Two T-shaped aerials hang crosswise under the nose of a small drone, where grass may drag them backward, and need one holder that doesn't weaken their signal. Taking z from the floor and y toward the tail from the aerials' line, the long one (74 mm) has a boss 8.4 mm across and 3.8 mm thick at z 12.8, and its rods are up to 3.7 mm thick near the boss; the short one (47 mm) has a boss 7 mm across and 3 mm thick at z 7.1, with 1.5 mm rods, and both leads leave toward the tail. The deck above is 1.8 mm thick, with its underside at z 19 and its front edge at y −8.5, 1.7 mm screws pass up through it at (±14.6, −4.5), and a camera head swings back as far as y −11; 300 a year, in rain and sun.

PA12 lets radio waves through, and powder printing forms the deep pockets without tooling.

The body is 12.8 mm wide and spans z 4 to 16. Each aerial has a pocket open at the back, so it slides in with its lead attached and is then bonded. Powder printing strays by about 0.2 mm, so with only 0.04 mm of play in thickness many holders wouldn't let their aerials in. The pockets are therefore 4.1 and 3.3 mm high, which gives both bosses 0.3 mm of play that the adhesive fills. Slots through both sides pass the rods with at least as much play, and 2 mm of nylon remains between the two pockets. Two oval windows open the front.

A neck 7.2 mm wide rises to the deck, with two flanges 1.6 mm thick that reach out to the screws. Dragging the aerials backward tries to lever the holder's front off the deck. The neck therefore hooks over the deck's front edge, with 0.2 mm of room above it. The hook ends at y −10, which leaves 1 mm to the camera head at the end of its swing.

CAD program (FreeCAD, mm):

```python
"""Aerial holder. The origin lies on the floor under the aerials."""

import math

import FreeCAD as App
import Part
from FreeCAD import Vector

DECK_T = 1.8
BELLY_Z = 19  # underside of the lower deck
FLOOR_Z = BELLY_Z + DECK_T
CHIN_NOTCH = (17.6, 23.5)
SCREW_CLEAR = 2
FLANGE_T = 1.6
YOKE_PADS = [(s * 14.6, 27.5) for s in (1, -1)]
AERIAL_Y, ROD_D = 32, 1.5
AERIAL_PLAY = 0.3  # in height, since powder printing strays by about 0.2; adhesive fills it
AERIAL = {"long": (12.8, 74, 8.4, 3.8, (6.8, 2.9)), "short": (7.1, 47, 7, 3, (6.1, 2.3))}  # height, span, boss across and thick, window
HOLDER_X, HOLDER_Z, HOLDER_Y, NECK_X = 6.4, (4, 9.6, 16), (26.9, 37.5), 3.6


def outline(corners):
    """A face in XY from corners (u, v) or (u, v, radius)."""
    points = [Vector(c[0], c[1], 0) for c in corners]
    stops = []
    for i, (u, v, *radius) in enumerate(corners):
        p = points[i]
        if radius:
            r = radius[0]
            a = (points[i - 1] - p).normalize()
            b = (points[(i + 1) % len(points)] - p).normalize()
            half = a.getAngle(b) / 2
            reach = r / math.tan(half)
            middle = p + (a + b).normalize() * (r / math.sin(half) - r)
            stops.append([p + a * reach, middle, p + b * reach])
        else:
            stops.append([p])
    edges = []
    for stop, following in zip(stops, stops[1:] + stops[:1]):
        if len(stop) == 3:
            edges.append(Part.Arc(*stop).toShape())
        edges.append(Part.LineSegment(stop[-1], following[0]).toShape())
    return Part.Face(Part.Wire(edges))


def both_sides(half):
    return [*half, *[(-c[0], *c[1:]) for c in half[::-1]]]


def slot(a, b, width, depth):
    """A solid slot with its end centres at a and b, extruded by the vector depth."""
    along = (b - a).normalize()
    side = along.cross(depth).normalize() * (width / 2)
    tip = along * (width / 2)
    edges = [
        Part.LineSegment(a + side, b + side).toShape(),
        Part.Arc(b + side, b + tip, b - side).toShape(),
        Part.LineSegment(b - side, a - side).toShape(),
        Part.Arc(a - side, a - tip, a + side).toShape(),
    ]
    return Part.Face(Part.Wire(edges)).extrude(depth)


front, back = (y - AERIAL_Y for y in HOLDER_Y)
bottom, step, top = HOLDER_Z
screws = [(x, y - AERIAL_Y) for x, y in YOKE_PADS]

upper = Part.makeBox(2 * HOLDER_X, back - front, top - step, Vector(-HOLDER_X, front, step))
upper = upper.makeFillet(0.9, upper.Edges)

sag = Part.Arc(
    Vector(-HOLDER_X + 0.1, back, bottom + 0.8),
    Vector(0, back, bottom),
    Vector(HOLDER_X - 0.1, back, bottom + 0.8),
).toShape()
sides = Part.makePolygon([
    Vector(HOLDER_X - 0.1, back, bottom + 0.8),
    Vector(HOLDER_X - 0.1, back, step + 1),
    Vector(-HOLDER_X + 0.1, back, step + 1),
    Vector(-HOLDER_X + 0.1, back, bottom + 0.8),
])
lower = Part.Face(Part.Wire([sag] + sides.Edges)).extrude(Vector(0, -(back - front - 0.7), 0))
lower = lower.makeFillet(1.6, [e for e in lower.Edges if e.BoundBox.YLength > 1 and e.CenterOfMass.z < step])
lower = lower.makeFillet(0.9, [e for e in lower.Edges if e.CenterOfMass.y < front + 0.71 and e.CenterOfMass.z < step])

part = upper.fuse(lower).removeSplitter()

chin = CHIN_NOTCH[1] - AERIAL_Y
neck = outline([
    (front + 1.5, top - 0.5),
    (back - 1, top - 0.5),
    (back - 1, BELLY_Z),
    (chin - 0.1, BELLY_Z),
    (chin - 0.1, FLOOR_Z + 0.2),
    (chin + 1.3, FLOOR_Z + 0.2),
    (chin + 1.9, FLOOR_Z + 0.5),
    (chin + 1.9, FLOOR_Z + 1.6, 0.3),
    (chin - 1.5, FLOOR_Z + 1.6, 0.6),
    (chin - 1.5, BELLY_Z - 1.3, 0.6),
    (front - 1, top + 0.4, 1),
])  # neck, hooked over the deck's edge
neck.Placement = App.Placement(Vector(-NECK_X, 0, 0), App.Rotation(Vector(1, 1, 1), 120))  # x to y, y to z
part = part.fuse(neck.extrude(Vector(2 * NECK_X, 0, 0))).removeSplitter()

flange = outline(both_sides([
    (screws[0][0] + 2.3, screws[0][1] - 2.3, 2),
    (screws[0][0] + 2.3, screws[0][1] + 2.3, 2),
    (NECK_X, 0),
]))
flange.translate(Vector(0, 0, BELLY_Z - FLANGE_T))
part = part.fuse(flange.extrude(Vector(0, 0, FLANGE_T))).removeSplitter()

for x, y in screws:
    part = part.cut(Part.makeCylinder(SCREW_CLEAR / 2, BELLY_Z - top, Vector(x, y, top)))

for kind, (z, _, boss, thick, window) in AERIAL.items():
    # the aerials slide in from behind
    height = thick + AERIAL_PLAY
    part = part.cut(slot(Vector(0, 0, z - height / 2), Vector(0, 10, z - height / 2), boss + 0.2, Vector(0, 0, height)))

    rod = (thick if kind == "long" else ROD_D) + AERIAL_PLAY
    x = HOLDER_X + 1
    part = part.cut(slot(Vector(-x, 0, z), Vector(-x, 10, z), rod, Vector(2 * x, 0, 0)))

    x = (window[0] - window[1]) / 2
    part = part.cut(slot(Vector(-x, 0, z), Vector(x, 0, z), window[1], Vector(0, front - 0.5, 0)))

result = part.removeSplitter()
Part.show(result)
```
